A raised sheet-steel cover stands on the deck of a tow vehicle and comes off for service. Its walls end square at the bottom, so it needs a foot all round by which to screw it down.

Positions are from the cover's centre.
- Cover: 417 mm fore and aft by 482 mm across, outside; walls of 1.5 mm. They are welded onto your part from inside.
- Deck: flat, 520 mm wide, with an opening of 376 by 444 mm. In front it bends down, from 230.8 mm ahead of the centre.
- Deck nuts, M6: three along each side at 250 mm out, at −191, 0 and +191 mm fore and aft; two at each end at 219 mm, 225 mm to each side. Cap screws with 10 mm heads go in from above.

The cover and its lamps weigh a few kilograms. It has to sit flat and keep dust out; people brush past its edge. 60 a year.

Folding feet outward on all four walls would leave open corners, just where dust gets in. A separate flat ring closes them, and laser cutting keeps it true. It is 1.5 mm DC01, the same sheet as the cover's walls, which suits the weld.

Outside it is 461 by 516 mm. That leaves 2 mm to the deck's edge at each side, and 8 mm from the side screws' axes to the ring's edge. In front the ring ends 0.3 mm short of the deck's bend, so it can't be made longer there. Inside it is 407 by 472 mm, so 3.5 mm of ring shows within the walls. The weld lies on that ledge, and no bead is seen from outside.

Ten 6.6 mm holes match the deck's nuts. At the sides the screw heads stand 4 mm from the cover's wall. The outer corners have 20 mm radii, since people brush past them, and the cut edges are broken by 0.3 mm before the welded cover is powder-coated.

CAD program (build123d, mm):

```python
"""Cover flange."""

from build123d import *

SKIN = 1.5
CLEAR = {3: 3.4, 4: 4.5, 5: 5.5, 6: 6.6, 8: 9}  # clearance holes, ISO 273 medium
EDGE_BREAK = 0.3
COVER_REAR = 388
COVER_FRONT = 805
COVER_X = (COVER_REAR + COVER_FRONT) / 2
FLANGE, FLANGE_R, FLANGE_OPENING = (461, 516), 20, (407, 472)
COVER_SCREWS = [(COVER_X + x, s * 250) for s in (-1, 1) for x in (-191, 0, 191)] + [(COVER_X + x, y) for x in (-219, 219) for y in (-225, 225)]
CUT = Mode.SUBTRACT


def cut_edges(sheet, thickness=0):
    """The square edges along a sheet's outline and openings, and its corners too if its `thickness` is given.
    Reliefs, the roots of corner seams, and the holes for screws and clinch nuts stay as cut."""
    normals, edges = {}, ShapeList()
    for face in sheet.faces():
        for edge in face.edges():
            normals.setdefault(edge, []).append(face.normal_at(edge @ 0.5))
    for edge, sides in normals.items():
        a, b, hole = sides[0], sides[-1], edge.is_closed and edge.radius < 15
        wanted = edge.length > 10 or edge.geom_type == GeomType.CIRCLE or abs(edge.length - thickness) < 0.01
        if wanted and not hole and abs(a.dot(b)) < 0.5 and not any(sheet.is_inside(edge @ 0.5 + step) for step in (a + b, (a - b) / 10)):
            edges.append(edge)
    return edges


brushed = True

with BuildPart() as flange:
    with BuildSketch():
        RectangleRounded(*FLANGE, FLANGE_R)
        RectangleRounded(*FLANGE_OPENING, 3, mode=CUT)
        with Locations(*[(x - COVER_X, y) for x, y in COVER_SCREWS]):
            Circle(CLEAR[6] / 2, mode=CUT)
    extrude(amount=SKIN)
    if brushed:
        chamfer(cut_edges(flange.part), EDGE_BREAK)

result = flange.part
```
